This lid closes the cell bay on a toy robot's back and looks like its backpack. Datum: the flat back face, the bay's middle and its lower edge; mm.

- Bay: 59.6 wide, 54.5 high, 15.5 deep. The flat face round it reaches 32.1 to each side, and from 8.5 below to 58 above the datum; there its edge rounds off. A housing 16.8 wide, whose top is 11.8 below the datum, stands 9.8 above that face.
- Four AA cells, up to 14.5 across, lie upright on its floor at 14.8 pitch. They must not rattle out of place.
- In the bay's top edge, 14.8 to each side, are slots 4.4 wide behind a 1.7 skin, with room 2.4 above that edge.
- 4.4 below the bay is a boss 7.1 across with a threaded M2.5 insert, its top 4.6 above the face.
- It opens only with a tool, and the screw must stay in the lid.
- 100,000 a year.

One screw is enough if the other end hooks in. Two hooks, about 3.8 mm wide, reach behind the 1.7 mm skin and overlap it by 1.1 mm. The lid is set on 1.6 mm low, then slid up until the hooks catch. Its rim overhangs the flat face by 0.5 mm at each side and by 1.5 mm below the screw, where only 0.3 mm of it bears. That is enough, since the stands carry the screw's force.

It is an ABS moulding with 1.8 mm walls, and a slide forms the tops of the hooks. Solid, the three blocks on the spine would be 3.2 to 4.0 mm thick and would sink, so they are cored from inside to 1.8 mm. Two cross ribs reach 0.9 mm into the bay; the upper one runs between two blocks, clear of their cores. The largest cell lies 1.0 mm below the face, so it is held with 0.1 mm of play.

The screw has a 1.8 mm neck. Its thread is driven once through a 2.1 mm hole and can't fall back out. Two stands beside it bear on the insert and its boss, so tightening doesn't bend the tab, and leave room for the loosened thread.

Two hollow tanks and a ribbed spine make the backpack.

The part in FreeCAD (millimetres):

```python
"""Battery lid. z = 0 is the flat back face and the mould's parting, with the outside up; x = 0 is the bay's middle, and the bay's lower edge lies at y = 214.
BACK_FACE and BAY_FLOOR count from a plane 42 inside that face."""

import FreeCAD as App
import Part
from FreeCAD import Vector
import math


def oblong(x0, x1, y0, y1, r=0):
    return [(x0, y0, r), (x1, y0, r), (x1, y1, r), (x0, y1, r)]


WALL = 1.8
DRAFT = 2  # degrees on outer walls
PIN_DRAFT = 0.6  # on bosses, ribs and bores
CORNER_R, ROOT_R = 0.9, 0.6  # inside, where walls meet; at the feet of ribs and bosses
SEAM_W, SEAM_DEPTH = 1, 0.35  # panel lines
BACK_FACE = 42
CELL_D = 14.3
CELL_PITCH = 14.8
BAY_Z = (214, 268.5)
BAY_FLOOR = 26.5
LID = [(211.6, 32.6, 7, 2, 2), (221, 32.6, 19, 3, 3), (271, 32.6, 19, 3, 3)]
LID_SCREW, LID_TAB_H, LID_HOOK = (0, 209.6), 11, 1.4
CAPTIVE_D, CAPTIVE_L, CAPTIVE_THREAD_L, CAPTIVE_NECK_D = 2.5, 10, 3.6, 1.8  # the lid's screw, M2.5
INSERT_TOP = LID_TAB_H - CAPTIVE_L + CAPTIVE_THREAD_L


def tan(degrees):
    return math.tan(math.radians(degrees))


def pair(*solids):
    """Each solid and its mirror image."""
    return [s for solid in solids for s in (solid, solid.mirror(Vector(0, 0, 0), Vector(1, 0, 0)))]


def spans(lengths, rounds, closed):
    """Straights and rounded corners of a chain of points, each as the (leg, share of it) of its two or three poles."""
    shares = []
    for k, length in enumerate(lengths):
        a, b = rounds[k] / length, rounds[(k + 1) % len(rounds)] / length
        shares.append((a / (a + b), a / (a + b)) if a + b > 0.85 else (a, 1 - b))
    out = []
    for k, (a, b) in enumerate(shares):
        if rounds[k] and (closed or k):
            out.append([((k - 1) % len(shares), shares[k - 1][1]), (k, 0), (k, a)])
        if b > a:
            out.append([(k, a), (k, b)])
    return out


def skin(net, along, across, closed):
    """A solid lofted through the sections of net, with the corners rounded that along and across name. Sections that aren't closed stand on a flat floor."""
    def spot(row, column):
        (i, s), (j, t) = row, column
        k = (j + 1) % len(net[0])
        return (net[i][j] * (1 - t) + net[i][k] * t) * (1 - s) + (net[i + 1][j] * (1 - t) + net[i + 1][k] * t) * s

    def curve(poles):
        if len(poles) == 2:
            return Part.makeLine(*poles)
        bezier = Part.BezierCurve()
        bezier.setPoles(poles)
        return bezier.toShape()

    def patch(poles):
        if len(poles) == len(poles[0]) == 2:
            (a, b), (d, c) = poles
            if abs((b - a).cross(d - a).normalize().dot(c - a)) < 1e-9:
                return Part.Face(Part.makePolygon([a, b, c, d, a]))
        surface = Part.BezierSurface()
        surface.increase(len(poles) - 1, len(poles[0]) - 1)
        for i, row in enumerate(poles):
            for j, pole in enumerate(row):
                surface.setPole(i + 1, j + 1, pole)
        return surface.toShape()

    faces = [patch([[spot(r, c) for c in columns] for r in rows]) for rows in along for columns in across]
    ends = [[curve([spot(r, c) for c in columns]) for columns in across] for r in (along[0][0], along[-1][-1])]
    if not closed:
        first, last = [Part.makeLine(net[k][0], net[k][-1]) for k in (0, -1)]
        left, right = [[curve([spot(r, c) for r in rows]) for rows in along] for c in (across[0][0], across[-1][-1])]
        ends = [ends[0] + [first], ends[1] + [last], left + [last] + right[::-1] + [first]]
    shell = Part.Compound(faces + [Part.Face(Part.Wire(edges)) for edges in ends])
    shell.sewShape()
    return Part.Solid(shell.Shells[0])


def inset(outline, by):
    """The outline with each side moved inward."""
    points = [Vector(p[0], p[1], 0) for p in outline]
    turn = math.copysign(1, sum(a.cross(b).z for a, b in zip(points, points[1:] + points[:1])))
    normals = [Vector(0, 0, turn).cross(b - a).normalize() for a, b in zip(points, points[1:] + points[:1])]
    moved = [p + (normals[k - 1] + normals[k]) * (by / (1 + normals[k - 1].dot(normals[k]))) for k, p in enumerate(points)]
    return [(m.x, m.y, *p[2:]) for m, p in zip(moved, outline)]


def stack(outline, levels, along, offset=0):
    """An outline of (x, y, corner's round) lofted through levels of (z, inset)."""
    net = [[Vector(p[0], p[1], z) for p in inset(outline, by)] for z, by in levels]
    base = inset(outline, offset)
    sides = [math.dist(a[:2], b[:2]) for a, b in zip(base, base[1:] + base[:1])]
    return skin(net, along, spans(sides, [p[2] for p in outline], True), True)


def pad(outline, z0, z1, draft=DRAFT, true_at=None):
    """An outline extruded from z0 to z1, narrowing that way; it has its true size at z0 or at true_at."""
    start = 0 if true_at is None else -abs(true_at - z0) * tan(draft)
    return stack(outline, [(z0, start), (z1, start + abs(z1 - z0) * tan(draft))], [[(0, 0), (0, 1)]])


def mound(outline, top, edge, grow=0):
    """An outline raised from the parting to top, with its upper edge rounded. grow offsets it; a room reaches 1 under the parting."""
    size = max(edge + grow, 0.3)
    floor, top = -(grow < 0), top + grow
    outline = [(x, y, max(r + grow * 0.6, 0.3) if r else 0) for x, y, r in outline]
    levels = [(z, z * tan(DRAFT) - grow + more) for z, more in ((floor, 0), (top - size, 0), (top, 0), (top, size))]
    return stack(outline, levels, [[(0, 0), (0, 1)], [(1, 0), (2, 0), (2, 1)]], -grow)


def hull(rows, grow=0, soft=99, round_=99, end=0):
    """A half body along y through rows (y, x0, x1, top, bevel's width, its height).
    soft rounds it from row to row, round_ across, and end the edge of its last face. grow offsets it; a room reaches 1 under the parting."""
    middle, half = (rows[0][0] + rows[-1][0]) / 2, (rows[-1][0] - rows[0][0]) / 2
    net = []
    for y, x0, x1, top, *bevel in rows:
        w, h = [v * max(1, -1.15 * grow / math.hypot(*bevel)) for v in bevel]
        lean = min(tan(DRAFT + 0.5), (x1 - x0 - w - w) / top / 3)
        section = [(x0, 0), (x0 + lean * (top - h), top - h), (x0 + lean * top + w, top), (x1 - lean * top - w, top), (x1 - lean * (top - h), top - h), (x1, 0)]
        net.append([Vector(x, y - (y - middle) / half * z * min(tan(DRAFT), half / top / 2 if half < 1 else 1), z) for x, z in section])
    if grow:
        net = offset_net(net, grow)
    rounds = [0, *[soft] * (len(rows) - 2), 0]
    legs = [math.hypot(b[0] - a[0], max(abs(b[1] - a[1]), abs(b[2] - a[2]))) for a, b in zip(rows, rows[1:])]
    sides = [sum((s[j + 1] - s[j]).Length for s in net) / len(net) for j in range(5)]
    if end:
        sill, wide, high = (net[-1][0] + net[-1][-1]) * 0.5, net[-1][-1].x - net[-1][0].x, max(p.z for p in net[-1]) - net[-1][0].z
        net.append([sill + Vector(p.x * (1 - 2 * end / wide), p.y * (1 - end / high), p.z * (1 - end / high)) for p in [p - sill for p in net[-1]]])
        legs, rounds = [*legs, end], [*rounds[:-1], end, 0]
    corners = [round_ and max(round_ + grow * 0.4, 0.3)] * 4
    return skin(net, spans(legs, rounds, False), spans(sides, [0, *corners, 0], False), False)


def offset_net(net, grow):
    """The net moved off its own faces by grow, with ends and floor kept flat."""
    out, last = [], len(net) - 1
    for i, section in enumerate(net):
        out.append([])
        for j, p in enumerate(section):
            ups = [(net[i + s][j] - p) * s for s in (-1, 1) if 0 <= i + s <= last]
            overs = [(section[j + s] - p) * s for s in (-1, 1) if 0 <= j + s < len(section)]
            faces = [(a.cross(b).normalize(), grow, 1) for a in overs for b in ups]
            if i in (0, last):
                faces.append(((section[-1] - section[0]).cross(section[2] - section[0]).normalize() * (-1 if i else 1), grow, 1e4))
            if j in (0, len(section) - 1):
                faces.append((Vector(0, 0, -1), 1 if grow < 0 else 0, 1e4))
            a, b, c = [sum((n * (n.dot(e) * w) for n, _, w in faces), e * 0.03) for e in (Vector(1, 0, 0), Vector(0, 1, 0), Vector(0, 0, 1))]
            r = sum((n * (g * w) for n, g, w in faces), Vector(0, 0, 0))
            move = Vector(r.dot(b.cross(c)), r.dot(c.cross(a)), r.dot(a.cross(b))) * (1 / a.dot(b.cross(c)))
            if j in (0, len(section) - 1):
                move = Vector(move.x, move.y, -(grow < 0))
            if i in (0, last):
                n = faces[len(ups) * len(overs)][0]
                move = move + Vector(0, (grow - n.dot(move)) / n.y, 0)
            out[-1].append(p + move)
    return out


def centred(rows):
    """Rows (y, half width, top, bevel's width, its height) of a symmetric body."""
    return [(y, -w, w, top, *bevel) for y, w, top, *bevel in rows]


def height(form, x, y):
    """How high the form stands at that place."""
    return max((v.Z for v in form.common(Part.makeLine(Vector(x, y, -2), Vector(x, y, 80))).Vertexes), default=0)


def stencil(form, outline):
    """A drafted prism of the outline that reaches through the form's surface."""
    heights = [height(form, p[0], p[1]) for p in [*outline, [sum(p[k] for p in outline) / len(outline) for k in (0, 1)]]]
    low, high = max(min(heights) - 2.4, 0), max(heights) + 3.3
    return pad(outline, low, high, 1.2, sum(heights) / len(heights))


def raised(form, rise, outline):
    """Panels that follow the surface of form(grow) and stand proud of it."""
    return form(rise).common(stencil(form(0), outline)).Solids


def seams(forms, x0, x1, *places):
    """Panel lines from x0 to x1 at each y of places, which follow the surface of the forms."""
    plain, floors, grooves = [form(0) for form in forms], [form(-SEAM_DEPTH) for form in forms], []
    for y in places:
        heights = [max(height(form, x0 + (x1 - x0) * k / 6, y) for form in plain) for k in range(7)]
        low, high = max(min(heights) - 2, -0.7), max(heights) + 1.5
        line = oblong(x0, x1, y - SEAM_W / 2, y + SEAM_W / 2)
        grooves += pad(line, high, low, PIN_DRAFT, (low + high) / 2).cut(floors).Solids
    return grooves


def within(forms, *solids):
    """Bosses and ribs, trimmed so that they end in the middle of the shell's wall."""
    rooms = forms(-WALL / 2)
    room = rooms[0].fuse([*rooms[1:], Part.makeBox(600, 800, 80, Vector(-300, -400, -80.4))]).removeSplitter()
    return [s for solid in solids for s in solid.common(room).Solids]


def sideways(outline, x0, x1):
    """An outline of (depth, height) drawn out along x."""
    points = [Vector(x0, y, z) for z, y in outline]
    return Part.Face(Part.makePolygon(points + points[:1])).extrude(Vector(x1 - x0, 0, 0))


def lid_body(grow=0):
    return hull(centred(LID), grow, 1.5, 3, CORNER_R * (grow < -1))


def tank(grow=0):
    return hull([(222, 11.4, 31, 20.4, 3, 3), (228, 10.8, 31.6, 24.4, 5.5, 5), (268, 10.8, 31.6, 24.4, 5.5, 5)], grow, 0, 99, CORNER_R * (grow < -1))


def lid_forms(grow=0):
    spine = hull(centred([(222.4, 8.4, 19.6, 0.8, 0.8), (229, 8.4, 22, 0.8, 0.8), (269, 8.4, 22, 0.8, 0.8)]), grow, 0, 0)
    return [lid_body(grow), spine, mound(oblong(-5.8, 5.8, LID_SCREW[1] - 5.6, LID_SCREW[1] + 11.4, 1), LID_TAB_H, 0.8, grow), *pair(tank(grow))]


stem = BAY_Z[1] - 0.3
blocks = [(oblong(-6, 6, y0, y1, 0.6), top) for y0, y1, top in ((233, 243, 23.8), (246, 254, 23.4), (256, 263, 24.2))]  # on the spine

forms = lid_forms()
lid = forms[0].fuse(forms[1:]).removeSplitter()
lid = lid.fuse([pad(outline, 21, top, 8) for outline, top in blocks]).removeSplitter()
lid = lid.cut([pad(oblong(-4.6, 4.6, y - 0.5, y + 0.5), top + 0.1, top - 0.35, 8) for top, ys in ((23.8, (235.6, 238, 240.4)), (23.4, (248.8, 251.2))) for y in ys]).removeSplitter()
lid = lid.fuse(pair(*raised(tank, 0.7, oblong(17.6, 24.8, 241, 261, 0.6)))).removeSplitter()
lid = lid.cut(pair(*seams([tank, lid_body], 10, 34, 234, 264.4))).removeSplitter()  # straps
lid = lid.cut(lid_forms(-WALL)).removeSplitter()

rib_places = (232, 255)
ribs = [pad(oblong(-25, 25, y - 0.85, y + 0.85), 25, BAY_FLOOR + CELL_D + 0.3 - BACK_FACE, PIN_DRAFT) for y in rib_places]
lid = lid.fuse(within(lid_forms, *ribs)).removeSplitter()  # hold the cells down, and pass clear of the blocks' cores
# the ribs' feet, up where they meet the shell
feet = [e for e in lid.Edges if any(all(abs(v.Y - y) < 0.9 and v.Z > 10 for v in e.Vertexes) for y in rib_places)]
lid = lid.makeFillet(ROOT_R, feet).removeSplitter()

lid = lid.cut([pad(inset(outline, WALL), 19, top - WALL, 8, 21) for outline, top in blocks]).removeSplitter()  # cores, which leave the blocks a wall's thickness

hook = [(18, stem - 2.2), (-3.4, stem - 1.7), (-3.4, stem + LID_HOOK), (-1.9, stem + LID_HOOK), (-1.9, stem), (0, stem), (0, stem + 1.5), (18, stem + 1.2)]
hook_sides = pad(oblong(CELL_PITCH - 1.9, CELL_PITCH + 1.9, stem - 5, stem + 5), -4, 20, -PIN_DRAFT)
lid = lid.fuse(pair(*sideways(hook, CELL_PITCH - 2.4, CELL_PITCH + 2.4).common(hook_sides).Solids)).removeSplitter()

stand = oblong(CAPTIVE_D / 2 + 0.3, CAPTIVE_D / 2 + 1.3, LID_SCREW[1] - 4.6, LID_SCREW[1] + 3)  # bears on the insert, and leaves the undone screw's thread room to draw back
lid = lid.fuse(pair(pad(stand, INSERT_TOP, LID_TAB_H - 0.9, -PIN_DRAFT))).removeSplitter()
lid = lid.cut(Part.makeCylinder((CAPTIVE_NECK_D + 0.3) / 2, 4, Vector(*LID_SCREW, LID_TAB_H - 3))).removeSplitter()  # the screw is driven through once, and then stays in the lid

result = lid
Part.show(result)
```
